A servo turns its load through this arm. Operators take it off and refit it, and it must not gain play. Datum: shaft axis, top of the case collar.
- Shaft: 25 straight-sided teeth, 5.9 mm outside and 5.3 mm at the root, standing up to z = 4.2. Its end is threaded for an M3 × 6 pan screw, head 5.5 × 2.
- The collar is 12.2 mm across and stands still.
- Ball links screw into M3 threads at 20 and 24 mm from the axis, on one line.
- Peak torque 2.45 N·m, either way: 102 N at the outer link, 122 N at the inner.
- Everything, screw head included, stays below z = 8.
- Outdoors, with splashes and dust.
- Quantity: 5,000 a year.

Play is the main risk, so the hub is slit right through the socket and two M2 screws, one from each side, draw it shut on the teeth. The slit ends in a 2.6 mm hole at the arm's root, which spreads the strain there.

The horn is milled from 6061-T6, broached and anodised. At that hole the arm is 7.2 mm wide and 3.7 mm thick. The outer link bends it with 102 × 14.8 = 1,510 N·mm, about 50 MPa, far below the alloy's yield of about 275 MPa.

A pad under the two link holes lengthens their threads by 1.8 mm. The socket is 3.2 mm deep, with a 0.7 mm undercut at its end where the broach's chips break off. Above it, a 0.7 mm web takes the centre screw's pull against the shaft's end. The screw's head sits in an 8.2 mm well and stands only 0.4 mm proud.

CAD program (CadQuery, mm):

```python
"""Horn, about the shaft axis. Its underside is z = 0 here, 1 mm above the top of the case collar.
SPLINE_TOP and HORN_Z alone count from the underside of the servo, where the collar's top is at 43."""

import math
import cadquery as cq

M2 = 2
M3 = 3
M2_CLEAR = 2.2
M3_CLEAR = 3.2
SPLINE_TEETH, SPLINE_D, SPLINE_ROOT, SPLINE_FLANK = 25, 5.9, 5.3, 37.5  # standard 25T servo serration: tooth and groove are equal at mid depth
SPLINE_TOP = 47.2
HORN_Z, HORN_H, HUB_D, NECK_R, HORN_CHAMFER = 44, 5.5, 14.5, 10, 0.2
ARM_W, ARM_H, ARM_TIP = 7, 3.7, 27.2
PAD_W, PAD_X0, PAD_X1 = 5.4, 17.3, 26.5
HORN_HOLES, HORN_COUNTERSINK = (20, 24), 3.5  # M3, for ball links
SLIT_W, SLIT_END_X, SLIT_END_D = 0.5, 9.2, 2.6
WELL_D, WELL_Z = 8.2, 3.9
SOCKET_BORE, SPLINE_PLAY, UNDERCUT_D, UNDERCUT_W = 5.4, 0.02, 6.1, 0.7  # the broach's chips break off in the undercut
CLAMP_Z, CLAMP_POCKET_W, CLAMP_POCKET_H, CLAMP_POCKET_R, CLAMP_SPOT_D = 1.9, 4.4, 4.1, 1, 4
FRONT_CLAMP_X, FRONT_CLAMP_Y = 4.4, -3.6  # where the head bears
REAR_CLAMP_X, REAR_CLAMP_Y = -5.3, 2.8


def clamp_pockets():
    """The pockets for the heads of the two clamp screws; the rear one is open to the side."""
    front = (
        cq.Workplane("XY")
        .center(FRONT_CLAMP_X, FRONT_CLAMP_Y - HUB_D / 4)
        .rect(CLAMP_POCKET_W, HUB_D / 2)
        .extrude(CLAMP_POCKET_H)
        .edges("|Z")
        .fillet(CLAMP_POCKET_R)
    )
    rear = (
        cq.Workplane("XY")
        .center(REAR_CLAMP_X + CLAMP_POCKET_W / 2 - HUB_D / 4, REAR_CLAMP_Y + HUB_D / 4)
        .rect(HUB_D / 2, HUB_D / 2)
        .extrude(CLAMP_POCKET_H)
        .edges("|Z")
        .fillet(CLAMP_POCKET_R)
    )
    return front, rear


def spline_outline(core_d=SPLINE_ROOT, play=0):
    """Straight-sided teeth on a round core, the first on +x; with play, the socket that takes them."""
    middle, flank = (SPLINE_D + SPLINE_ROOT) / 4, math.radians(SPLINE_FLANK)
    half = math.pi * middle / SPLINE_TEETH / 2 + play / math.cos(flank)
    side = [(r, half - (r - middle) * math.tan(flank)) for r in (core_d / 2 - 0.03, SPLINE_D / 2 + play)]
    tooth = [(r, -y) for r, y in side] + side[::-1]
    return (
        cq.Sketch()
        .circle(core_d / 2)
        .parray(0, 0, 360, SPLINE_TEETH)
        .polygon(tooth + tooth[:1])
        .reset()
        .clean()
    )


socket = SPLINE_TOP - HORN_Z
arm_z = HORN_H - ARM_H

arm = cq.Workplane("XY", origin=(ARM_TIP / 2, 0, arm_z)).slot2D(ARM_TIP, ARM_W).extrude(ARM_H)
hub = cq.Workplane("XY").circle(HUB_D / 2).extrude(arm_z)
pad = cq.Workplane("XY").center((PAD_X0 + PAD_X1) / 2, 0).slot2D(PAD_X1 - PAD_X0, PAD_W).extrude(arm_z)

horn = (
    cq.Workplane("XY", origin=(0, 0, arm_z))
    .circle(HUB_D / 2)
    .extrude(ARM_H)
    .union(arm)
    .edges("|Z")
    .edges("<X")
    .fillet(NECK_R)
    .faces(">Z")
    .edges()
    .chamfer(HORN_CHAMFER)
    .union(hub)
    .union(pad)
)

# 25T socket with its lead-in and undercut
horn = (
    horn.cut(cq.Workplane("XY").placeSketch(spline_outline(SOCKET_BORE, SPLINE_PLAY)).extrude(socket))
    .cut(cq.Solid.makeCone(UNDERCUT_D / 2, SOCKET_BORE / 2 - 0.1, (UNDERCUT_D - SOCKET_BORE) / 2 + 0.1))
    .cut(cq.Workplane("XY", origin=(0, 0, socket - UNDERCUT_W)).circle(UNDERCUT_D / 2).extrude(UNDERCUT_W))
)

# well of the centre screw, and the link holes
horn = (
    horn.faces(">Z")
    .workplane(origin=(0, 0, HORN_H))
    .cboreHole(M3_CLEAR, WELL_D, HORN_H - WELL_Z)
    .pushPoints([(x, 0) for x in HORN_HOLES])
    .cskHole(M3, HORN_COUNTERSINK, 90)
)

# the clamp: a slit that ends in a hole, drawn shut by a screw from each side
horn = horn.cut(cq.Workplane("XY").center(SLIT_END_X, 0).circle(SLIT_END_D / 2).extrude(HORN_H))
horn = horn.cut(cq.Workplane("XY").center(SLIT_END_X - HUB_D, 0).rect(2 * HUB_D, SLIT_W).extrude(HORN_H))
for pocket in clamp_pockets():
    horn = horn.cut(pocket)
for x, y in ((FRONT_CLAMP_X, FRONT_CLAMP_Y), (REAR_CLAMP_X, REAR_CLAMP_Y)):
    seat = cq.Plane(origin=(x, y, CLAMP_Z), xDir=(1, 0, 0), normal=(0, y, 0))
    horn = (
        horn.cut(cq.Workplane(seat).circle(CLAMP_SPOT_D / 2).extrude(HUB_D / 2))
        .cut(cq.Workplane(seat).circle(M2_CLEAR / 2).extrude(-abs(y)))
        .cut(cq.Workplane(seat).circle(M2 / 2).extrude(-HUB_D))
    )

result = horn
```
